Three magnet rings, 35 h6 x 29 x 4 mm, form the turning half of a magnetic bearing at 60,000 rpm and up to 100 °C; this part holds them true to the shaft and must keep them from bursting, since their density is 7.5 g/cm³ and their tensile strength only about 80 MPa. Measured from the face of the shaft's 30 mm flange, the rings lie from 12 to 24 mm below it, followed by a retaining ring 35 mm across and 3 mm thick. The part is clamped in the 2 mm between that face and the rotor's hub, on a 12.04 mm pilot, by eight M3 screws on a 23 mm circle; the hub's bore round it is 34.5 mm, widening to 38.5 from 9.5 mm below the face, and a fixed nut 28 mm across stands inside. 1,500 a year.

Spinning free, the rings would see ρv² = 7,500 × 100.5², about 76 MPa of hoop tension on average and more at the bore, which uses up their strength. So they are pressed into a sleeve that keeps them squeezed. Its seat is 34.9 mm JS6, which gives 0.076 to 0.108 mm of interference.

That squeeze must survive 100 °C. Over 80 K an aluminium seat would open by 0.064 mm; titanium grade 5 opens by 0.024, and it is strong enough for a thin wall. The sleeve is turned from bar.

Round the magnets it is 38 mm across with a 1.55 mm wall. Above them it necks to 34 mm outside and 31 inside, which leaves 0.25 mm to the hub all round, so the hub's growth never loads the magnets. The step between the two bores is the magnets' stop. A 2 mm floor with a 12 mm bore centres it on the pilot, and eight 3.4 mm holes pass the screws.

CAD program (FreeCAD, mm):

```python
"""Magnet sleeve, from its open lower end; the face of the shaft's flange is at z = 27."""

import FreeCAD as App
import Part
from FreeCAD import Vector
from math import cos, hypot, radians, sin


def section(*points):
    """A turned piece as (diameter, z): along the bottom, up the outside, down the bore. A third number is a chamfer."""
    contour = []
    for k, (d, z, *chamfer_size) in enumerate(points):
        for d1, z1, *_ in (points[k - 1], points[(k + 1) % len(points)]) if chamfer_size else ():
            share = chamfer_size[0] / hypot((d1 - d) / 2, z1 - z)
            contour.append((d + (d1 - d) * share, z + (z1 - z) * share))
        if not chamfer_size:
            contour.append((d, z))
    return contour


def revolved(contour):
    points = [Vector(d / 2, 0, z) for d, z in contour]
    profile = Part.Face(Part.makePolygon(points + points[:1]))
    return profile.revolve(Vector(0, 0, 0), Vector(0, 0, 1), 360)


def polar(r, angle):
    return r * cos(radians(angle)), r * sin(radians(angle))


def circle_of(d, count, start=0):
    return [polar(d / 2, start + 360 * k / count) for k in range(count)]


M3_CLEAR = 3.4
MAGNET_PRESS = 0.1
ROTOR_Z = 101.5
ROTOR_BOLTS = circle_of(23, 8)
WEB_Z = 61.5
PILOT_D = 12
MAGNETS = 3
MAGNET_Z = 137
MAGNET_H = 4
ROTATING_MAGNET = (29, 35)
SLEEVE_D, SLEEVE_NECK, SLEEVE_BORE, SLEEVE_WALL, SLEEVE_FLOOR, KEEPER_H = 38, 34, 31, 1.5, 2, 3
SLEEVE_Z, SLEEVE_SEAT, SLEEVE_SHOULDER = MAGNET_Z - KEEPER_H, ROTATING_MAGNET[1] - MAGNET_PRESS, KEEPER_H + MAGNETS * MAGNET_H
SLEEVE_H = ROTOR_Z + WEB_Z - SLEEVE_Z
SLEEVE = section(
    (SLEEVE_SEAT, 0, 0.4), (SLEEVE_D, 0), (SLEEVE_D, SLEEVE_SHOULDER + SLEEVE_WALL), (SLEEVE_NECK, SLEEVE_SHOULDER + SLEEVE_WALL),
    (SLEEVE_NECK, SLEEVE_H, 0.5), (PILOT_D, SLEEVE_H), (PILOT_D, SLEEVE_H - SLEEVE_FLOOR, 0.3), (SLEEVE_BORE, SLEEVE_H - SLEEVE_FLOOR),
    (SLEEVE_BORE, SLEEVE_SHOULDER), (SLEEVE_SEAT, SLEEVE_SHOULDER))

piece = revolved(SLEEVE)
holes = [Part.makeCylinder(M3_CLEAR / 2, SLEEVE_H + 1, Vector(x, y, 0)) for x, y in ROTOR_BOLTS]

result = piece.cut(holes)
Part.show(result)
```
